- Closes the back of a robot's base and carries every connection that enters the arm.
- Datum: floor and middle line. The base's rear face is 126 mm wide and 187 high. Its opening runs from 12 to 178 mm up and 54 mm to either side.
- Six M4 threads, 58.5 mm to either side, at heights 6, 94 and 182 mm.
- Power connector: cut-out 65 × 35 mm, four M4 screws at 83 × 32 mm, body 93 × 43.5 mm. Its hood stands 107 mm out, with heavy cables.
- Two air unions and a vent, all M10 × 1 with nuts 16 mm across flats inside.
- User socket: Ø16 tail, 26 mm square flange, four M3 screws on a 20 mm square.
- A battery hatch, 84 × 44 mm, with four M3 screws at 72 × 32 mm. A board of 30 × 60 mm comes out through it.
- Dust, splashes; opened for repairs. 300 a year.

I take 4 mm stainless sheet, cut by laser, then drilled and tapped in a jig. At 4 mm the connector and hatch screws find their threads in the plate itself, an M4 over its full diameter. No loose nuts are needed for them behind the plate.

The outline is 126 × 185.5 mm and starts 1 mm above the floor, so the plate never carries the base.

The heavy connector sits lowest, centred at 44 mm, where its cables hang least. The small fittings share a row at 98 mm. The vent is 43.5 mm from the middle, so its nut, 9.2 mm to the corners, stays inside the opening's edge at 54. The unions are 22 mm apart, so their nuts, 18.5 mm over the corners, turn freely side by side.

The hatch is at the top, centred at 141.5 mm. Its 62 × 32 mm window passes the board with 1 mm all round and leaves 3.5 mm of metal beside the M3 threads.

The model, in CadQuery:

```python
"""Rear plate, drawn lying flat: x is the height above the floor, y runs to the left of the middle line as seen from behind the robot,
and z points out of the base, from the plate's inner face."""

import cadquery as cq

CLEAR = {3: 3.4, 4: 4.5, 5: 5.5, 6: 6.6}

BOX_HALF = 63
BOX_TOP = 187
REAR_T = 4
REAR_SCREWS = [(y, z) for y in (-58.5, 58.5) for z in (6, 94, 182)]
HATCH_Z = 141.5
HATCH_SCREWS = (72, 32)
PLUG_Z = 44
PLUG_SCREWS = (83, 32)
PLUG_CUTOUT = (65, 35)
PORT_Z, AIR_Y, VENT_Y, USER_Y, USER_SCREWS = 98, (23, 1), 43.5, -30, 20
UNION_M = 10


def rounded(x0, x1, z0, z1, r):
    return (
        cq.Workplane("XY", origin=((x0 + x1) / 2, (z0 + z1) / 2, 0))
        .box(x1 - x0, z1 - z0, REAR_T, centered=(True, True, False))
        .edges("|Z")
        .fillet(r)
    )


def centred(length, width, r, x=0, y=0):
    return rounded(x - length / 2, x + length / 2, y - width / 2, y + width / 2, r)


def corners(length, width, x=0, y=0):
    return [(x + u * length / 2, y + v * width / 2) for u in (-1, 1) for v in (-1, 1)]


PLUG_SPOTS, HATCH_SPOTS = corners(*PLUG_SCREWS[::-1], PLUG_Z), corners(*HATCH_SCREWS[::-1], HATCH_Z)
USER_SPOTS, USER_D = corners(USER_SCREWS, USER_SCREWS, PORT_Z, USER_Y), 16
HATCH_WINDOW = centred(HATCH_SCREWS[1], HATCH_SCREWS[0] - 10, 2, HATCH_Z)

sheet = (
    rounded(1, BOX_TOP - 0.5, -BOX_HALF, BOX_HALF, 3)
    .cut(centred(*PLUG_CUTOUT[::-1], 3, PLUG_Z))
    .cut(HATCH_WINDOW)
    .faces(">Z")
    .workplane(origin=(0, 0, 0))
    .pushPoints([(z, y) for y, z in REAR_SCREWS])
    .hole(CLEAR[4])
    .pushPoints([(PORT_Z, y) for y in (*AIR_Y, VENT_Y)])
    .hole(UNION_M + 0.3)
    .pushPoints([(PORT_Z, USER_Y)])
    .hole(USER_D + 0.5)
    # Connector screws
    .pushPoints(PLUG_SPOTS)
    .hole(4)
    # Hatch and socket screws
    .pushPoints(HATCH_SPOTS + USER_SPOTS)
    .hole(3)
)

result = sheet
```
